- Keeps a hand-turned turret on its fixed post, and backs the spring that brakes it. Heights are from the post's top.
- Post: 30 mm across. In its middle stands a 12 mm square, 2 mm high, with an M6 thread down its axis.
- Turret: a washer on its ledge, 40.4 mm outside and 30.6 mm bore, has its top at 1.6 mm. The recess around it is 41 mm across.
- Wave spring on that washer: 39.6 mm outside, 33.2 mm bore, 0.5 mm sheet. It gives 70 N at a height of 1.9 mm and must never be pressed flat.
- Fastener: one M6 x 20 screw with a 0.5 mm spring washer.
- The cap must stay still while the turret turns, and be easy to hold during fitting.
- Other screws cross the recess from 11.4 mm up.
- Wanted: 150 a year.

Three steps on one axis answer the three neighbours. The lowest, 30 mm across, passes through the washer's bore and stands on the post. The next, 32.4 mm, centres the spring. The rim, 40.4 mm, backs the spring at 3.5 mm, which is the washer's top plus the working height of 1.9 mm.

The middle step ends 0.8 mm above the washer. If a knock lifts the turret, it lands there with 1.1 mm left for a spring that is flat at 0.5 mm.

A pocket 12.3 mm square and 2.5 mm deep fits over the post's square, so the turret's drag can't unscrew the cap. Two 4 mm holes, 11 mm from the axis, take a pair of pins to hold it by. The lower edges have 0.4 mm lead-ins.

I print it solid in PETG, top down. The pocket and the spring's seat then open upward and need no support. At 7 mm thick it leaves 14.5 mm of the screw in the thread.

The part in FreeCAD (millimetres):

```python
"""Swivel cap."""

import FreeCAD as App
import Part
from FreeCAD import Vector

CLEAR_D = 6.6
LEAD = 0.5                      # room in the pocket above the post's square
RUN_PLAY = 0.3                  # on the pocket's width, over the post's square
POST_D, POST_TOP = 30, 21.6
KEY_AF, KEY_H = 12, 2                       # square that keeps the cap from turning
THRUST_T = 2
SWIVEL_PLAY = 0.4                           # from the ledge up to the post's top; the lead-ins are as large
LEDGE_Z = POST_TOP - SWIVEL_PLAY
CAP_D, CAP_T = 40.4, 7                      # seats on the post and traps the turret's ledge
SWIVEL_SPRING = (39.6, 33.2, 0.5, 1.9)      # outside, bore, sheet and working height: 70 N, 43 N/mm, free height 3.55
CAP_HUB_D, CAP_LIFT = 32.4, 0.8             # the hub centres the spring, and stops the turret before the spring is flat
PICK_D, PICK_R = 4, 11                      # two holes to hold the cap by, in line with its square
SPRING_Z = LEDGE_Z + THRUST_T

hub, rim = SPRING_Z + CAP_LIFT - POST_TOP, SPRING_Z + SWIVEL_SPRING[3] - POST_TOP
profile = Part.makePolygon([
    Vector(0, 0, 0),
    Vector(0, 0, CAP_T),
    Vector(CAP_D / 2, 0, CAP_T),
    Vector(CAP_D / 2, 0, rim + SWIVEL_PLAY),
    Vector(CAP_D / 2 - SWIVEL_PLAY, 0, rim),
    Vector(CAP_HUB_D / 2, 0, rim),
    Vector(CAP_HUB_D / 2, 0, hub + SWIVEL_PLAY),
    Vector(CAP_HUB_D / 2 - SWIVEL_PLAY, 0, hub),
    Vector(POST_D / 2, 0, hub),
    Vector(POST_D / 2, 0, SWIVEL_PLAY),
    Vector(POST_D / 2 - SWIVEL_PLAY, 0, 0),
    Vector(0, 0, 0),
])
cap = Part.Face(profile).revolve(Vector(0, 0, 0), Vector(0, 0, 1), 360)

pocket = KEY_AF + RUN_PLAY
cap = cap.cut(Part.makeBox(pocket, pocket, KEY_H + LEAD, Vector(-pocket / 2, -pocket / 2, 0)))
for d, x in [(CLEAR_D, 0), (PICK_D, PICK_R), (PICK_D, -PICK_R)]:
    cap = cap.cut(Part.makeCylinder(d / 2, CAP_T + 2, Vector(x, 0, -1)))

result = cap
Part.show(result)
```
